This part passes a gearmotor's torque to a roller chain in a small field robot. The gearhead's own bearings must not feel the chain's pull.

All distances are from the gearhead's face, along its shaft.
- Shaft: 14 mm, ending at 39, with a shoulder 17 mm across at 4.5. Key 5 x 5 x 25, centred at 22, seated 3 mm deep. An M5 thread in the shaft's end.
- Two ball bearings, 25 x 37 x 7, in a fixed housing, at 5 to 12 and 21.5 to 28.5. Their inner rings are 28.8 mm across.
- Chain: ISO 606 06B-1, 5.72 mm inside width, its middle at 36.85. It drives a 16-tooth sprocket one to one.
- Torque: 13 N m rated, 25 peak, both ways, at 75 rpm.
- Dust and damp. 80 a year.

If the chain's pull is to bypass the gearhead, the sprocket must sit in the two bearings itself. So I make sprocket and sleeve in one, turned from C45, with milled teeth and a broached keyway.

The sleeve is 35 mm long and starts at the shaft's shoulder. Its seat is ground to 25.01 mm for a light press in the bearings. A 28 mm hub behind the teeth stops the front bearing and stays within its inner ring.

Sixteen teeth give a pitch diameter of 48.8 mm, and 25 N m pulls with 1,020 N. The chain runs 11.9 mm outside the front bearing and the bearings are 16.5 mm apart, so the front one takes 1,020 × (1 + 11.9 / 16.5) = 1,760 N.

The key presses on about 2 x 20 mm of the bore at 25 / 0.007 = 3,570 N, or 90 MPa. The sleeve ends 0.5 mm beyond the shaft, so a washer and the end screw clamp it against the shoulder.

CAD program (CadQuery, mm):

```python
"""Motor sprocket. The origin is the end of its sleeve, which carries two bearings and takes the gearhead's shaft."""

import math
import cadquery as cq

SIDES = (1, -1)  # left, right
PITCH = 9.525
TEETH = 16
SPROCKET_D, SPROCKET_L, SPROCKET_HUB_D, TOOTH_W, TOOTH_GAP_R, TOOTH_TAPER = 52.3, 18, 28, 5.3, 3.25, (3, 0.8)
KEYS = {15: (5, 32, 3.0, 9.8), 14: (5, 25, 3.0, 9.3)}  # DIN 6885 by shaft: width, length, depth in the shaft, reach of the hub's keyway
RAIL_Y = 104  # from the robot's middle to the wall that carries the motor; the gearhead's face lies 16 nearer the middle
SHORT_ROW = 109.5
LONG_ROW = SHORT_ROW + SPROCKET_L
MOTOR_PLATE = (112, 64, 4)
MOTOR_SHAFT_D = 14
MOTOR_SHOULDER = (17, 4.5)
BALL_BEARINGS = {6805: (25, 28.8, 37, 7), 6900: (10, 13.8, 22, 6)}  # bore, inner ring, outside, width
HOUSING_FLANGE = 12
HOUSING_L = 28.5
PLATE_Y = RAIL_Y - MOTOR_PLATE[2]
MOTOR_FACE = PLATE_Y - HOUSING_FLANGE
SLEEVE_D, SLEEVE_L, SLEEVE_SEAT = BALL_BEARINGS[6805][0] + 0.01, LONG_ROW - MOTOR_FACE - MOTOR_SHOULDER[1], HOUSING_L - MOTOR_SHOULDER[1]  # k5


def turned(*profile):
    """A solid of revolution about z from (radius, z) corners."""
    return cq.Workplane("XZ").polyline(profile).close().revolve(360, (0, 0), (0, 1))


def keyway(shaft, z0, z1):
    width, _, _, reach = KEYS[shaft]
    return cq.Workplane("XY", origin=(0, 0, z0)).box(reach, width, z1 - z0, centered=(False, True, False))


def polar(radius, angle):
    return cq.Vector(radius * math.cos(math.radians(angle)), radius * math.sin(math.radians(angle)), 0)


def tooth_gap(count, r, swing=33):
    """The gap on +x of a wheel with count teeth, for a roller of radius r: its root, and each flank's start, middle and tip. A flank is an arc about the next roller."""
    seat, flanks = PITCH / 2 / math.sin(math.pi / count), []
    for s in SIDES:
        neighbour = polar(seat, s * 360 / count)
        inward = -s * (90 - 180 / count)
        flanks.append([neighbour + polar(PITCH - r, inward + s * turn) for turn in (0, swing / 2, swing)])
    return cq.Vector(seat - r, 0, 0), flanks


def toothed_rim(d, end):
    """The corners of a sprocket's rim, whose outer face lies at end."""
    rise, taper = TOOTH_TAPER
    return (d / 2 - rise, end - TOOTH_W), (d / 2, end - TOOTH_W + taper), (d / 2, end - taper), (d / 2 - rise, end)


def tooth_gaps(count, end):
    root, (left, right) = tooth_gap(count, TOOTH_GAP_R)
    gap = (
        cq.Workplane("XY", origin=(0, 0, end - TOOTH_W))
        .moveTo(left[2].x, left[2].y)
        .threePointArc(left[1].toTuple()[:2], left[0].toTuple()[:2])
        .threePointArc(root.toTuple()[:2], right[0].toTuple()[:2])
        .threePointArc(right[1].toTuple()[:2], right[2].toTuple()[:2])
        .close()
        .extrude(TOOTH_W)
    )
    return cq.Workplane("XY").polarArray(0, 0, 360, count).eachpoint(lambda loc: gap.val().moved(loc))


r, seat, hub = MOTOR_SHAFT_D / 2, SLEEVE_D / 2, SPROCKET_HUB_D / 2
result = (
    turned((r + 0.5, 0), (seat - 0.5, 0), (seat, 0.5), (seat, SLEEVE_SEAT), (hub, SLEEVE_SEAT), (hub, SLEEVE_L - TOOTH_W), *toothed_rim(SPROCKET_D, SLEEVE_L),
           (r + 0.5, SLEEVE_L), (r, SLEEVE_L - 0.5), (r, 0.5))
    .cut(tooth_gaps(TEETH, SLEEVE_L))
    .cut(keyway(MOTOR_SHAFT_D, 0, SLEEVE_L))
)
```
